A cradle turns a wafer cassette through 90° by hand. This block stands on a platform wing and carries the right end of the cradle's pivot.

Positions are from the pivot axis; depth is from the cradle arm's outer face.

- Wing: top face 31.15 below the pivot, reaching 13.2 outward from the arm. Two M5 clearance holes 23 in front of the pivot and 1 behind it, both 6.95 outward.
- Damper hinge in the arm: a shaft end 6 mm square, from 0.4 to 12.4 outward. It must not turn in the block, and gives 3.5 N·m at 25°/s.
- A 6 mm pin stands 6 out of the arm at 19 mm radius, 45° below the front when the cradle is up. The block must stop it after 90°.
- Stop load: 25 N·m, including a 100 N push.
- The arm's nose, its rear face 30 in front of the pivot, sweeps up over the block.
- 200 a year.

Everything here hangs on the nose that sweeps past. The block is a 36 mm wide cheek with a round top of 18 mm radius. No point on the sweep is more than 29.1 mm from the pivot, so the nose passes with 0.9 mm.

It is milled from 6061-T6, 12.5 thick, starting 0.7 off the arm. Two M5 threads, 9 deep, take the screws from under the wing.

The hinge's square sits in a broached 6.04 mm hole. A 6.2 mm pilot leaves the broach only the corners to cut. An M4 set screw from the top presses on the square and takes up the last 0.04 mm.

The stop pin runs in an arc 6.4 wide and 6 deep. Its upper end is placed so that the pin lands at exactly 90°; its lower end leaves room, because the upright position is stopped elsewhere. If this block takes the whole 25 N·m, the pin presses with 1320 N on 6 x 5.3 mm: 41 MPa.

CAD program (CadQuery, mm):

```python
"""Right pivot block.

It stands on z = 0, the wing's top face; x points outward and y to the rear.
The pivot axis lies at y = 124, z = 31.15, and the arm's outer face at x = 115.3.
"""

import math
import cadquery as cq

SIDES = (-1, 1)
PLATE_QUARTER = 6.35
PITCH = {2.5: 0.45, 3: 0.5, 4: 0.7, 5: 0.8, 6: 1, 8: 1.25, 12: 1.75}
CARRIAGE_Z = 401.5
CARRIAGE_H = 51
WING_Z = CARRIAGE_Z + CARRIAGE_H
WING_TOP = WING_Z + PLATE_QUARTER
WING_REAR = 131
CHEEK_X, BLOCK_OUT, BLOCK_TOP, CHEEK_R = 116, 128.5, 509.5, 18
CHEEK_Y = WING_REAR - CHEEK_R
BLOCK_SCREWS = [((CHEEK_X + BLOCK_OUT) / 2, CHEEK_Y + side * 12) for side in SIDES]
PIVOT_Y, PIVOT_Z, TILT = 124, 490, 90
HINGE_SQUARE = 6
HINGE_SOCKET, HINGE_PILOT, HINGE_SCREW_SEAT, HINGE_SCREW_Z = HINGE_SQUARE + 0.04, 6.2, 7, 501
TILT_PIN_R = 19
TILT_PIN_D = 6
TILT_PIN_OUT = 6
TILT_PIN_PLAY = 0.4
TILT_UNDER = 3
TILT_PIN_ANGLE = 180 + TILT / 2


def tapped(d, depth, further=3):
    """Blind threads; the tap drill goes some pitches further."""
    drill = d - PITCH[d]
    drill_depth = depth + further * PITCH[d]
    return [
        (0, 0),
        (d / 2, 0),
        (d / 2, depth),
        (drill / 2, depth),
        (drill / 2, drill_depth),
        (0, drill_depth + 0.3 * drill),  # the drill's point
    ]


top, pivot, screw_z = (z - WING_TOP for z in (BLOCK_TOP, PIVOT_Z, HINGE_SCREW_Z))
middle, end_play = (CHEEK_X + BLOCK_OUT) / 2, math.degrees(TILT_PIN_PLAY / 2 / TILT_PIN_R)


def around_pivot(radius, angle):
    a = math.radians(angle)
    return PIVOT_Y + radius * math.cos(a), pivot + radius * math.sin(a)


cheek = (
    cq.Workplane("YZ", origin=(CHEEK_X, 0, 0))
    .moveTo(CHEEK_Y - CHEEK_R, 0)
    .lineTo(CHEEK_Y + CHEEK_R, 0)
    .lineTo(CHEEK_Y + CHEEK_R, top - CHEEK_R)
    .threePointArc((CHEEK_Y, top), (CHEEK_Y - CHEEK_R, top - CHEEK_R))
    .close()
    .extrude(BLOCK_OUT - CHEEK_X)
)

# the tilt pin's arc
start = TILT_PIN_ANGLE - TILT + end_play
end = start + TILT + TILT_UNDER
half_way = (start + end) / 2
slot_half = (TILT_PIN_D + TILT_PIN_PLAY) / 2
outer, inner = TILT_PIN_R + slot_half, TILT_PIN_R - slot_half
tilt_slot = (
    cq.Workplane("YZ", origin=(CHEEK_X, 0, 0))
    .moveTo(*around_pivot(outer, start))
    .threePointArc(around_pivot(outer, half_way), around_pivot(outer, end))
    .tangentArcPoint(around_pivot(inner, end), relative=False)
    .threePointArc(around_pivot(inner, half_way), around_pivot(inner, start))
    .tangentArcPoint(around_pivot(outer, start), relative=False)
    .close()
    .extrude(TILT_PIN_OUT)
)
cheek = cheek.cut(tilt_slot)

hinge = cq.Workplane("YZ", origin=(CHEEK_X, PIVOT_Y, pivot))
cheek = cheek.cut(hinge.rect(HINGE_SOCKET, HINGE_SOCKET).extrude(BLOCK_OUT - CHEEK_X))  # takes the hinge's square
cheek = cheek.cut(hinge.circle(HINGE_PILOT / 2).extrude(BLOCK_OUT - CHEEK_X, combine=False))

for d, floor in ((4, pivot), (HINGE_SCREW_SEAT, screw_z)):
    # its set screw takes up the play
    cheek = cheek.cut(
        cq.Workplane("XY", origin=(middle, PIVOT_Y, floor)).circle(d / 2).extrude(top - floor)
    )

for x, y in BLOCK_SCREWS:
    cheek = cheek.cut(
        cq.Workplane("XZ", origin=(x, y, 0))
        .polyline(tapped(5, 9))
        .close()
        .revolve(360, (0, 0, 0), (0, 1, 0))
    )

result = cheek
```
